Both eyepieces of these opera glasses must move together when one central screw moves. This part joins them.

Datum is the midpoint between the two eyepiece axes, which are at x = ±31 mm. On each axis an eyecup with a 21 mm neck sits on the eye side. Its M18 x 0.5 spigot, 6.5 mm long, passes through into a 19.9 mm draw tube on the other side and needs at least 3.5 mm of thread there.

The focus screw arrives 6 mm above the datum. It has a 4.45 mm shoulder, then an M3 end 5.2 mm long with two flats 2.4 mm apart. An M3 nut, 2.4 mm high, goes on the eye side, under a 9 mm button. The screw must not turn: it sees up to 0.2 N m, and 210 N lengthwise when the tubes reach their stop. Guides keep the tubes square. The yearly need is 1,000, in plain view.

Thickness is settled by the screw's 5.2 mm end: 2.5 mm of plate leaves 2.7 mm for the 2.4 mm nut. It also leaves 4 mm of eyecup thread in the tube.

I cut the plate from 6061-T6 aluminium by laser, then bore the loops and mill the centre hole in one set-up, so that all three axes agree. It is polished and anodised. The loops are 23 mm across, 1 mm outside the eyecup necks, with 18.1 mm holes. The centre hole is 3.1 mm round with flats 2.5 mm apart. It keys the screw with 0.1 mm of play.

With the tubes holding the ends square, 210 N over about 40 mm gives 210 x 40/8 = 1,050 N mm. Across the 10 mm boss, less its hole, that is about 135 MPa, against 276 MPa at yield. The arms narrow to 5.9 mm about 10 mm from the centre, where bending is near zero.

CAD program (FreeCAD, mm):

```python
"""Eye bridge. The origin is on the datum; +Y points down, so the focus screw, 6 mm above, is at y = -6."""

from math import acos, atan2, cos, sin
import FreeCAD as App
import Part
from FreeCAD import Vector

GAP = 0.1  # play of the eyecup spigots and of the focus screw in their holes
EYE_CENTRES = 62
ARCH = 6
EYE_BRIDGE_T = 2.5
BARRELS, SPINDLE = [Vector(EYE_CENTRES / 2, 0, 0), Vector(-EYE_CENTRES / 2, 0, 0)], Vector(0, -ARCH, 0)
EYE_LOOP_D, EYE_BOSS_D, EYE_WAIST_R = 23, 10, 20
CUP_THREAD = 18
STEM_D = 4.5
TENON_W = 2.4
TIE_THREAD = 3


def bridge_outline(loop_d, boss_d, under_r, over_r):
    """Two loops and the raised centre boss, joined by arms that are hollowed with these radii."""
    loop, middle = BARRELS[0], SPINDLE
    arm = loop - middle
    arcs = []
    for side, r in ((1, under_r), (-1, over_r)):
        a, b = boss_d / 2 + r, loop_d / 2 + r
        angle = atan2(arm.y, arm.x) + side * acos((a**2 + arm.Length**2 - b**2) / (2 * a * arm.Length))
        hollow = middle + Vector(cos(angle), sin(angle), 0) * a
        start, end = hollow + (middle - hollow) * (r / a), hollow + (loop - hollow) * (r / b)
        crown = hollow + ((start + end) * 0.5 - hollow).normalize() * r
        arcs.append((start, crown, end))
    (start_1, crown_1, end_1), (start_2, crown_2, end_2) = arcs

    def mirrored(point):
        return Vector(-point.x, point.y, 0)

    tip = loop + Vector(loop_d / 2, 0, 0)
    boss_r = Vector(0, boss_d / 2, 0)
    outline = [
        Part.Arc(start_1, crown_1, end_1),
        Part.Arc(end_1, tip, end_2),
        Part.Arc(end_2, crown_2, start_2),
        Part.Arc(start_2, middle - boss_r, mirrored(start_2)),
        Part.Arc(mirrored(start_2), mirrored(crown_2), mirrored(end_2)),
        Part.Arc(mirrored(end_2), mirrored(tip), mirrored(end_1)),
        Part.Arc(mirrored(end_1), mirrored(crown_1), mirrored(start_1)),
        Part.Arc(mirrored(start_1), middle + boss_r, start_1),
    ]
    return Part.Wire([arc.toShape() for arc in outline])


# keys the focus screw
key = Part.makeCylinder((TIE_THREAD + GAP) / 2, EYE_BRIDGE_T, SPINDLE).common(
    Part.makeBox(
        STEM_D, TENON_W + GAP, EYE_BRIDGE_T, SPINDLE - Vector(STEM_D / 2, (TENON_W + GAP) / 2, 0)
    )
)

bridge = Part.Face(bridge_outline(EYE_LOOP_D, EYE_BOSS_D, EYE_WAIST_R, EYE_WAIST_R)).extrude(
    Vector(0, 0, EYE_BRIDGE_T)
)
for barrel in BARRELS:
    bridge = bridge.cut(Part.makeCylinder((CUP_THREAD + GAP) / 2, EYE_BRIDGE_T, barrel))

result = bridge.cut(key).removeSplitter()
Part.show(result)
```
